- Upright wall between plug-in bays in a rack power unit. It guides 240 mm long units on both faces and ties the floor to the deck above.
- Datum: x forward from the case's rear face, z up from its underside.
- Floor: upper face z 1.2, underside 0; slots 13 x 1.5 mm centred at x 88, 183 and 278.
- Deck: z 42.8 to 44. It comes in from the rear, 4 mm above its seat, is lowered over the hooks, then moves 4 mm forward to its seat. Its slots, 13 x 2.4 mm, then lie centred at x 92, 187 and 282.
- Bay pitch is 106 mm for units 104 mm wide.
- A circuit board ends at x 66; the bay mouth is at x 310.
- Five walls together hang up to 4 kg of floor load on the deck.
- Five per unit, 10,000 a year.

Units 104 mm wide at 106 mm pitch leave 2 mm for wall and play. A 1 mm steel wall gives 0.5 mm each side while bare. Powder, up to 0.35 mm over both faces together, leaves (2 - 1 - 0.35) / 2 = 0.325 mm, and the units still slide. At 10,000 a year a flat DC01 blank pays for its own die, so every feature is in the outline and nothing is bent.

- Three plain tabs, 12 mm long, enter the floor and end 0.1 mm short of its underside. They are welded there, and the wall is powder coated with the floor.
- Three hooks on top pass the deck's slots. Their noses point 4 mm to the rear, so the deck's forward move locks them, with 0.4 mm of gap above the sheet.
- If only three of the fifteen hooks carry the 39 N, each takes 13 N. At the nose's tip that is 13 x 4 / (1 x 2² / 6) = 78 MPa, which mild steel bears.
- The wall runs from x 72 to 309.5, nearly the whole length of a unit.
- Corners are rounded 0.5 mm for the die.

The part in CadQuery (millimetres):

```python
"""Partition."""

import cadquery as cq

DEPTH = 310
T, THIN = 1.2, 1  # thickness of the floor and deck, and of this wall
DECK_X = (72, 307)
DECK_Z = 42.8
DECK_TOP = DECK_Z + T
TONGUE_X = (88, 183, 278)
TONGUE_L = 12
DIE_CORNER = 0.5
HOOK_L = 4
HOOK_H = 2
HOOK_GAP = 0.4


def span(width, middle=0):
    return middle - width / 2, middle + width / 2


def partition_outline():
    """Plain tabs below; above, hooks under which the deck slides forward."""
    chin, crown, lower, upper = DECK_TOP + HOOK_GAP, DECK_TOP + HOOK_GAP + HOOK_H, [], []
    for a, b in (span(TONGUE_L, x) for x in TONGUE_X):
        lower += [(a, T), (a, 0.1), (b, 0.1), (b, T)]
        upper += [(a + HOOK_L, DECK_Z), (a + HOOK_L, chin), (a, chin), (a, crown), (b, crown), (b, DECK_Z)]
    back, front = DECK_X[0], DEPTH - 0.5
    return [(back, T), *lower, (front, T), (front, DECK_Z), *upper[::-1], (back, DECK_Z)]


partition = (
    cq.Workplane("XZ")
    .polyline(partition_outline())
    .close()
    .extrude(THIN / 2, both=True)
    .edges("|Y")
    .fillet(DIE_CORNER)
)

result = partition
```
